We need a link between a gearhead and the lead screw that it drives, inside the sealed body of an electric gripper. From the gearhead's face, taken as datum, its 6 mm shaft stands out 11.5 mm and has a flat, 5.5 mm over, along the outer 8.5 mm. The screw ends in a tang 4 mm thick on a 6.6 mm round, lying 13 to 18 mm from the datum. A mounting plate surrounds the shaft for the first 5 mm, with a 14 mm bore that a boss on the gearhead fills for 1.5 mm. Four screw heads, 4.5 mm across on a 19 mm circle, stand 2.5 mm proud of the plate. Torque is 1.8 N m, 2.2 at peak, in both directions. No thrust may pass to the gearhead. The link goes on after the plate. Quantity: 1,000 a year.

Torque without thrust asks for a joint that slides. The coupling is fixed to the shaft and has an open slot for the tang: 4.06 mm wide, so 0.06 mm of slack, and 5 mm deep. The tang stops 0.5 mm short of the slot's floor, so the screw can shift without touching it. At peak torque the tang's edges press with about 2,200 / 5.2 = 420 N each, which is why I want steel. 303 stainless turns well and holds a small thread.

The body is 13 mm across. That turns freely in the plate's 14 mm bore and passes the screw heads with 0.75 mm to spare. The 6 mm bore is 9.8 mm deep, so the shaft bottoms in it and sets the position by itself.

One M4 set screw bears on the flat. I place it 7.5 mm from the gearhead's face, just clear of the plate, so a key reaches it once the plate is on.

CAD program (CadQuery, mm):

```python
"""Coupling. z starts at the slot's open end, 17.5 mm from the gearhead's face, and runs toward the gearhead."""

import cadquery as cq

M4 = (4, 0.7, 3.3, 4.5)
LEAD_IN = 0.3
TANG = (6.6, 4, 5)  # diameter, thickness, length
MOTOR_SHAFT = (6, 5.5, 11.5)  # diameter, over the flat, length
COUPLING = (13, 15.8)
COUPLING_SLOT = (TANG[1] + 0.06, 5)
COUPLING_BORE_L = 9.8
SET_SCREW_Z = 10


def half_section(points):
    """The sketch of a turned piece, from its (radius, z) corners."""
    return cq.Workplane("XZ").polyline(points).close()


def mouth(d, z, way):
    """The lead-in of a bore that opens at z and runs on along way."""
    return [(d / 2 + LEAD_IN, z), (d / 2, z + way * LEAD_IN)]


def fork_section(plane, width, top, floor):
    """Across a slot with a lead-in."""
    side = [*mouth(width, top, 1 if floor > top else -1), (width / 2, floor)]
    return cq.Workplane(plane).polyline([*side, *[(-u, v) for u, v in side[::-1]]]).close()


def pin_outline(d, start, end, edge=LEAD_IN):
    """A plain round with both ends chamfered."""
    return [(d / 2 - edge, start), (d / 2, start + edge), (d / 2, end - edge), (d / 2 - edge, end)]


def coupling_bore():
    return [*mouth(MOTOR_SHAFT[0], COUPLING[1], -1), (MOTOR_SHAFT[0] / 2, COUPLING[1] - COUPLING_BORE_L)]


coupling = half_section(
    [(0, 0), *pin_outline(COUPLING[0], 0, COUPLING[1]), *coupling_bore(), (0, COUPLING[1] - COUPLING_BORE_L)]
).revolve(360, (0, 0, 0), (0, 1, 0))
slot = fork_section("YZ", COUPLING_SLOT[0], 0, COUPLING_SLOT[1]).extrude(COUPLING[0], both=True)
coupling = coupling.cut(slot)  # the tang floats in it, so no thrust reaches the gearhead
set_screw = cq.Workplane("YZ", origin=(0, 0, SET_SCREW_Z)).circle(M4[0] / 2).extrude(COUPLING[0])
coupling = coupling.cut(set_screw)

result = coupling
```
